A 460 N lift on a subsea vehicle's eye bolt has to reach the deck without loading the foam float between them. This part is the link.
- Datum: the float's top face, measuring down. The float ends at 111 mm and the deck at 121 mm. A 316 steel plate, 4.76 mm thick, lies against the deck's underside and spreads the load.
- All three have 13 mm holes in line.
- The eye bolt is M8 with 13 mm of thread, over a 2 mm washer that sits on the float's top.
- Plate and link go in from below as one unit, and the float is then lowered over the link.
- The link stays in fresh and sea water for years, and is never taken off its plate.
- 50 a year.

The float drops over the post, so nothing on it may be wider than the 13 mm holes. Bright 316 bar of 12.7 mm fits them as drawn, so I only cut it to length, face and chamfer the ends and tap the top.

It is 130 mm long. The top lies flush with the float, where the eye's washer seats, and the lower end stands 4.2 mm below the plate. The chamfer takes 0.8 mm of that, and the 3.4 mm left has room for a 3 mm weld all round, on the side where the plate doesn't touch the deck. The weld's throat has 85 mm², or 5.4 MPa at 460 N.

The M8 thread is 22 mm deep, and the eye bolt uses 11 of them. The weakest section is the wall round the thread: 76 mm², or 6 MPa at 460 N. The bar's size therefore follows from the thread and the holes, not from the load.

The model, in FreeCAD:

```python
"""Lifting post. z runs up from its lower end; the tapped top, at z = POST_L, is level with the float's top."""

import FreeCAD as App
import Part
from FreeCAD import Vector

PITCH = {2: 0.4, 2.5: 0.45, 3: 0.5, 4: 0.7, 5: 0.8, 6: 1, 8: 1.25, 10: 1.5}
POST_D = 12.7
POST_THREAD = 22
POST_L = 130  # from the float's top to a little below its plate
POST_CHAMFER = 0.8


def blind(d, depth, at, along):
    """A drilled hole, with the point of a 118 degree drill."""
    bore = Part.makeCylinder(d / 2, depth + 1, at - along, along)
    point = Part.makeCone(d / 2, 0, 0.3 * d, at + along * depth, along)
    return bore.fuse(point)


def core_depth(d, depth):
    return round(depth + 2 * PITCH[d], 1)


def tap(shape, d, depth, at, along):
    """Blind tapped hole: the thread at its major diameter, the core hole two pitches deeper."""
    shape = shape.cut(blind(d - PITCH[d], core_depth(d, depth), at, along))
    return shape.cut(Part.makeCylinder(d / 2, depth + 1, at - along, along))


post = Part.makeCylinder(POST_D / 2, POST_L)
rims = [e for e in post.Edges if isinstance(e.Curve, Part.Circle)]
post = post.makeChamfer(POST_CHAMFER, rims)
post = tap(post, 8, POST_THREAD, Vector(0, 0, POST_L), Vector(0, 0, -1))

result = post.removeSplitter()
Part.show(result)
```
